This part closes the drive end of a servo motor and carries it on the machine. Distances run rearward from the mounting face; x, y from the axis.

- Machine: 95 j6 pilot, 3.5 mm high; four M8 bolts on a 115 mm circle at 45°.
- Housing: joint at 23, bore 92, eight M4 threads at (±42.7, ±28.5) and (±28.5, ±42.7), 3 mm dowel at (22, −45). Its skin is 98.5 mm across, relieved at radius 8 round the bolts.
- Bore: 52 × 7 seal from 1.5, 52 × 2 circlip from 8.5, wave spring, 52 × 15 bearing from 13, which must slide.
- Behind: resin from 31; three pegs at radius 42.5 reach forward to 28.6.
- Top: M4 earth stud at 8.5.

The bearing brings 1,230 N radially, the motor 18.3 N m. Expect 115 °C and hosing. Stay within 110 mm square. We need 8,000 a year.

The bolts want a stiff plate, here 13 mm thick. A pressure die would leave pores in that thickness, so the flange is poured in A356 in a gravity die and turned from both sides.

One 52 mm bore runs from seal to bearing and out at the back. The flange can then slide over a bearing already on the shaft, and the bearing can float. The 61 mm hub leaves 4.5 mm of wall. A 5 mm web and eight ribs at least 4 mm thick carry the bearing load out to the rim, and the pockets between them save metal.

The spigot enters the housing by 5 mm, ending at 28, just short of the pegs. It carries an O-ring groove. The M4 heads sink into counterbores 4.5 mm deep, so they stay under the mounting face. The earth stud gets a spot face kept bare of paint.

CAD program (CadQuery, mm):

```python
"""Front flange."""

from math import atan2, cos, degrees, radians, tan
import cadquery as cq

FLANGE, FLANGE_CORNER, PLATE = 99, 8, 13
PILOT, PILOT_HEIGHT = 95, 3.5
MOUNT_CIRCLE, MOUNT_HOLE = 115, 9
MOUNT_XY = MOUNT_CIRCLE / 2 * cos(radians(45))
HOUSING_X = 23
BODY, TOP_FLAT, LOBE_TOP, SHOULDER, RELIEF_R, EDGE_R = 98.5, 52, 46, 45.2, 8, 1.5
TOP, LEDGE = BODY / 2, MOUNT_XY - RELIEF_R
QUARTERS = ((1, 1), (-1, 1), (-1, -1), (1, -1))
LOBE_WIDE, LOBE_NARROW = 42.7, 28.5
FLANGE_SCREWS = [(i * x, j * y) for x, y in ((LOBE_WIDE, LOBE_NARROW), (LOBE_NARROW, LOBE_WIDE)) for i, j in QUARTERS]
DOWEL_AT = (22, -45)
DOWEL_CLEAR = 3.1
DOWEL_DEPTH = 5
M4_CLEAR = 4.5
M4_SINK = 7.4
SINK_DEPTH = 4.5
EDGE_BREAK, SINK_BREAK_ARC = 0.3, 260  # a counterbore's chamfer stops short of the pilot
TAP_DRILL, PITCH = {3: 2.5, 4: 3.3, 6: 5}, {3: 0.5, 4: 0.7, 6: 1}
STUD_X = 8.5
STUD_TAP = 5.3
STUD_SPOT = 10
STUD_FLOOR = FLANGE / 2 - 0.5
STOCK = 1
FLANGE_DRAFT = 1.3
POCKET_DRAFT = 2.5
RECESS, RECESS_FLOOR, HUB, HUB_FACE = 85, 7.5, 61, 1
FLANGE_WEB, FLANGE_WALL, FLANGE_RIBS, FLANGE_RIB, RIB_TOP = 5, 4, 8, 4, 26.5
SPIGOT, SPIGOT_PLAY, LEAD_IN, ROOT_R = 5, 0.04, 0.5, 1.5
GROOVE_AT = 1.5
GROOVE_WIDTH = 2
GROOVE_DEPTH = 1.15
SEAL_X = 1.5
SEAL_WIDTH = 7
FRONT_BEARING = (25, 52, 15, 33.9)
BORE_CLIP_GROOVE = 55
BORE_CLIP_WIDTH = 2.15
BORE_CLIP_X = SEAL_X + SEAL_WIDTH
HUB_BACK = 29.5  # the flange's bore runs through: it slides over the front bearing, which floats as the motor warms
STATOR = 92


def slope(length, angle):
    return length * tan(radians(angle))


def half_section(*corners):
    """Half the section of a round piece, as (radius, z)."""
    return cq.Workplane("XZ").polyline(corners).close()


def drilled(diameter, depth):
    """A blind hole that runs down from z = 0 and ends in the drill's point."""
    return half_section((0, 0), (diameter / 2, 0), (diameter / 2, -depth), (0, -depth - slope(diameter / 2, 20))).revolve()


def tapped(size, depth):
    """A blind thread, drilled two pitches deeper."""
    thread = cq.Workplane("XY").circle(size / 2).extrude(-depth)
    return drilled(TAP_DRILL[size], depth + 2 * PITCH[size]).union(thread)


def body_section():
    """Flat top and bottom, crowned sides, corners relieved for the mounting bolts."""
    half = [(LEDGE, LEDGE), (LEDGE, LOBE_TOP), (TOP_FLAT / 2, TOP), (-TOP_FLAT / 2, TOP),
            (-LEDGE, LOBE_TOP), (-LEDGE, LEDGE), (-SHOULDER, LEDGE)]
    outline = (
        cq.Workplane("XY")
        .moveTo(SHOULDER, -LEDGE)
        .threePointArc((TOP, 0), (SHOULDER, LEDGE))
        .polyline(half, includeCurrent=True)
        .threePointArc((-TOP, 0), (-SHOULDER, -LEDGE))
        .polyline([(-x, -y) for x, y in half], includeCurrent=True)
        .close()
    )
    reliefs = cq.selectors.BoxSelector((-MOUNT_XY, -MOUNT_XY, -1), (MOUNT_XY, MOUNT_XY, 1))
    return (
        cq.Sketch()
        .face(outline.val())
        .vertices(-reliefs).fillet(EDGE_R)
        .reset()
        .vertices(reliefs).fillet(RELIEF_R)
        .reset()
    )


front = -PILOT_HEIGHT - STOCK
wall, hub = STATOR / 2 - FLANGE_WALL, HUB / 2
pilot, past_hub, bore = PILOT / 2, HUB / 2 + 1, FRONT_BEARING[1] / 2
spigot, groove = (STATOR - SPIGOT_PLAY) / 2, STATOR / 2 - GROOVE_DEPTH
sink = M4_SINK / 2

plate = (
    cq.Workplane("XY", origin=(0, 0, PLATE))
    .placeSketch(cq.Sketch().rect(FLANGE, FLANGE).vertices().fillet(FLANGE_CORNER).reset())
    .extrude(-PLATE, taper=FLANGE_DRAFT)
    .polarArray(MOUNT_CIRCLE / 2, 45, 360, 4)
    .hole(MOUNT_HOLE)
    .edges(cq.selectors.RadiusNthSelector(0))
    .chamfer(EDGE_BREAK)
)

body = (
    cq.Workplane("XY", origin=(0, 0, PLATE))
    .placeSketch(body_section())
    .extrude(HOUSING_X - PLATE, taper=FLANGE_DRAFT)
)

# pilot, spigot with its seal groove, and hub
core = half_section(
    (0, -PILOT_HEIGHT),
    (pilot - LEAD_IN, -PILOT_HEIGHT),
    (pilot, LEAD_IN - PILOT_HEIGHT),
    (pilot, 0),
    (spigot, HOUSING_X),
    (spigot, HOUSING_X + GROOVE_AT),
    (groove, HOUSING_X + GROOVE_AT),
    (groove, HOUSING_X + GROOVE_AT + GROOVE_WIDTH),
    (spigot, HOUSING_X + GROOVE_AT + GROOVE_WIDTH),
    (spigot, HOUSING_X + SPIGOT - LEAD_IN),
    (spigot - LEAD_IN, HOUSING_X + SPIGOT),
    (wall - 0.125, HOUSING_X + SPIGOT),
    (wall - 0.2, RIB_TOP),
    (hub + 0.2, RIB_TOP),
    (hub + 0.05, HUB_BACK),
    (0, HUB_BACK),
).revolve()

recess = (
    half_section((hub, front), (RECESS / 2, front), (RECESS / 2 - 0.6, RECESS_FLOOR), (hub + 0.4, RECESS_FLOOR), (hub, HUB_FACE - STOCK))
    .revolve()
    .faces(">Z").edges(cq.selectors.RadiusNthSelector(0)).fillet(ROOT_R)
    .faces(">Z").edges(cq.selectors.RadiusNthSelector(-1)).fillet(2.5)
)

# between the ribs behind the web
mouths = (
    cq.Sketch()
    .circle(wall - 0.3)
    .circle(hub + 0.4, mode="s")
    .parray(wall, 0, 360, FLANGE_RIBS)
    .rect(wall, FLANGE_RIB, mode="s")
    .reset()
    .vertices()
    .fillet(2 * ROOT_R)
    .reset()
)
pockets = (
    cq.Workplane("XY", origin=(0, 0, RIB_TOP))
    .placeSketch(mouths)
    .extrude(RECESS_FLOOR + FLANGE_WEB - RIB_TOP, taper=POCKET_DRAFT)
    .faces("<Z").edges().fillet(ROOT_R)
)

# bore with its clip groove, and the front face of the hub
bearing_seat = half_section(
    (0, front),
    (past_hub, front),
    (past_hub, HUB_FACE),
    (bore + LEAD_IN, HUB_FACE),
    (bore, HUB_FACE + LEAD_IN),
    (bore, BORE_CLIP_X),
    (BORE_CLIP_GROOVE / 2, BORE_CLIP_X),
    (BORE_CLIP_GROOVE / 2, BORE_CLIP_X + BORE_CLIP_WIDTH),
    (bore, BORE_CLIP_X + BORE_CLIP_WIDTH),
    (bore, HUB_BACK - LEAD_IN),
    (bore + LEAD_IN + STOCK, HUB_BACK + STOCK),
    (0, HUB_BACK + STOCK),
).revolve()

flange = (
    plate.union(body).union(core)
    .cut(recess).cut(pockets).cut(bearing_seat)
    .copyWorkplane(cq.Workplane("YX"))  # drilled from the front
    .pushPoints(FLANGE_SCREWS)
    .cboreHole(M4_CLEAR, M4_SINK, SINK_DEPTH)
)

sink_edge = half_section((0, 0), (sink + EDGE_BREAK, 0), (0, sink + EDGE_BREAK)).revolve(SINK_BREAK_ARC)
for x, y in FLANGE_SCREWS:
    outward = degrees(atan2(y, x))
    flange = flange.cut(sink_edge.rotate((0, 0, 0), (0, 0, 1), outward - SINK_BREAK_ARC / 2).translate((x, y, 0)))

# drilled clear, as the dowel only clocks the spigot
flange = flange.cut(drilled(DOWEL_CLEAR, DOWEL_DEPTH - 1).translate((*DOWEL_AT, HOUSING_X)))

stud = (
    cq.Workplane("XY").circle(STUD_SPOT / 2).extrude(STOCK)  # stays bare of paint
    .union(tapped(4, STUD_TAP))
    .rotate((0, 0, 0), (1, 0, 0), -90)
    .translate((0, STUD_FLOOR, STUD_X))
)
result = flange.cut(stud)
```
